- Closes the end of a hollow vacuum bar on a robot's gripper.
- Datum: centre of the bar's end face, which is 135 x 55 mm with 3 mm corners.
- Four M5 screw ports, 61 mm to each side and 21 mm up and down. They can be threaded 12 mm deep.
- A rubber gasket 1.5 mm thick lies between and is squeezed to 1.2 mm.
- Up to 0.8 bar of vacuum inside. To let a carton go, blow-off air from a 6 bar line enters the bar and leaves through its suction cups.
- A second bar runs alongside, 33 mm away. Nothing limits the thickness outward.
- Cartons and hands pass close by, so nothing may stick out of the outer face.
- Visible; 600 a year.

Vacuum presses the cap on with 0.08 × 135 × 55 = 594 N, so under vacuum the screws only have to squeeze the gasket evenly. Blow-off air pushes the cap outward. Even with every cup blocked and the full 6 bar inside, that is 0.6 × 135 × 55 = 4455 N, or 1114 N a screw, and an M5 bears several times as much. The screws are 122 mm apart along the long side, and a thin plate would bow there and leak. I use 9.53 mm 6061 plate, laser-cut.

That thickness also takes countersunk heads. The screws sit 0.5 mm below the face, where no carton catches on them, and over 6 mm of plate remains under the countersink. An M5 x 20 then reaches about 10 mm into the bar.

The outline is 137 x 58 mm, so it overhangs the bar by 1 mm at the sides and 1.5 mm above and below. This hides the gasket's edge and small errors between bar and cap. A flush cap would show them. The corners have a 4 mm radius. A laser leaves sharp edges, which could cut a hand that the gripper brushes, so the edges round both faces are rounded by 0.5 mm before the cap is painted. The countersinks end 1.4 mm from the outline, so 0.9 mm of flat face remains beside them. On the inner face the flat still reaches at least 0.5 mm past the gasket. Cap and neighbour stay about 31 mm apart.

The part in build123d (millimetres):

```python
"""Bar cap. z = 0 is its inner face, which lies on the squeezed gasket 1.2 mm out from the bar's end face; z points outward."""

from functools import cache
from build123d import *

BAR_W = 135
BAR_H = 55
BAR_PORTS = (122, 42)
BAR_CAP_T = 9.53
EDGE_ROUND = 0.5                  # round both faces, since hands pass close by
CLEAR = {3: 3.4, 4: 4.5, 5: 5.5, 6: 6.6, 8: 9, 10: 11, 12: 13.5, 16: 17.5}
SINK, SUNK = 2.24, 0.5            # countersunk head over the thread's diameter; its depth under the outer face
DOWN = (Align.CENTER, Align.CENTER, Align.MAX)


def corners_of(dx, dy, z=0.0):
    return [Pos(sx * dx / 2, sy * dy / 2, z) for sx in (-1, 1) for sy in (-1, 1)]


def drilled(places, diameter, depth):
    """Holes that go in along each place's -z."""
    with Locations(*[p * Pos(0, 0, 1) for p in places]):
        Cylinder(diameter / 2, depth + 1, align=DOWN, mode=Mode.SUBTRACT)


def countersunk(places, size, depth):
    """Through holes for ISO 10642 screws, with the heads sunk below the face."""
    drilled(places, CLEAR[size], depth)
    mouth = SINK * size / 2 + SUNK + 1
    with Locations(*[p * Pos(0, 0, 1) for p in places]):
        Cone(1, mouth, mouth - 1, align=DOWN, mode=Mode.SUBTRACT)


def plate(width, height, thickness, corner):
    with BuildSketch() as blank:
        RectangleRounded(width, height, corner)
    extrude(blank.sketch, thickness)


@cache
def make_bar_cap():
    with BuildPart() as cap:
        plate(BAR_W + 2, BAR_H + 3, BAR_CAP_T, 4)
        for face in (0, -1):   # inner, outer
            fillet(cap.edges().group_by(Axis.Z)[face], EDGE_ROUND)
        countersunk(corners_of(*BAR_PORTS, BAR_CAP_T), 5, BAR_CAP_T)
    return cap.part


result = make_bar_cap()
```
